The part joins a moulded gear to a moulded propeller on a toy drone. It turns at up to 6,900 rpm, carries 7.7 mN m, 12 in a jam, and 0.7 N of lift. All lengths run up from its lower end.
- Gear: blind bore of 1.92, floor at 0, mouth at 4.1; held by pressing alone.
- Two sintered bronze bushes, bore 2.00: from 4.3 to 7.3 and from 23.9 to 26.9. The upper end must pass through both in assembly.
- Propeller hub: from 27.1, bore 2.00, closed at 35. A 1.2 mm screw crosses it at 31. From 32.8 up, the bore has a flat 0.69 from the axis, square to the screw.
- The screw hole must line up without searching.
- Must not rust. 300,000 a year.

Both ends can be made from one wire diameter. Stainless 304 wire of 2 mm is cut to 35 mm and pointed in a header, which wastes almost nothing and is fast enough for 300,000 a year.

The lowest 3.8 mm is knurled and keeps the full 2 mm, 0.08 over the gear's bore. The rest is ground to 1.96. That gives 0.04 of running clearance in the bushes and lets the plain end pass through them. Points of 0.3 at both ends help it start.

The cross hole is 1.25, just over the screw's thread, at 31 mm. It leaves 0.35 of steel on each side; in a jam the screw bears there with about 12/1.96 = 6 N. A flat 0.65 from the axis, from 32.6 to the end, fits the one in the propeller. When the hub stops on the shaft's end, both holes are in line.

CAD program (CadQuery, mm):

```python
"""Propeller shaft, drawn at its height in the drone: its lower end, from which the brief measures, lies at z = 40.
The knurl is not modelled: a plain cylinder of 2 mm stands for its size over the crests."""

import cadquery as cq

SHAFT_D, JOURNAL_D, SHAFT_Z, SHAFT_L, KNURL_L, SHAFT_POINT = 2, 1.96, 40, 35, 3.8, 0.3
CROSS_Z, CROSS_HOLE, FLAT_Y, FLAT_Z = 71, 1.25, 0.65, 72.6


def shaft_profile(journal):
    """Radius and height: the knurled end keeps the wire's size, the rest is ground."""
    top, step = SHAFT_Z + SHAFT_L, SHAFT_Z + KNURL_L
    return [(0, SHAFT_Z), (SHAFT_D / 2 - SHAFT_POINT / 2, SHAFT_Z), (SHAFT_D / 2, SHAFT_Z + SHAFT_POINT), (SHAFT_D / 2, step), (journal / 2, step + 0.1),
            (journal / 2, top - SHAFT_POINT), (SHAFT_D / 2 - SHAFT_POINT / 2, top), (0, top)]


shaft = cq.Workplane("XZ").polyline(shaft_profile(JOURNAL_D)).close().revolve(360, (0, 0), (0, 1))

cross_hole = cq.Workplane("XZ", origin=(0, 0, CROSS_Z)).circle(CROSS_HOLE / 2).extrude(SHAFT_D, both=True)
shaft = shaft.cut(cross_hole)

# the flat turns the propeller's pilot hole onto the cross hole
flat = cq.Workplane("XY", origin=(0, FLAT_Y, FLAT_Z)).box(
    SHAFT_D, SHAFT_D - FLAT_Y, SHAFT_Z + SHAFT_L - FLAT_Z, centered=(True, False, False)
)
shaft = shaft.cut(flat)

result = shaft
```
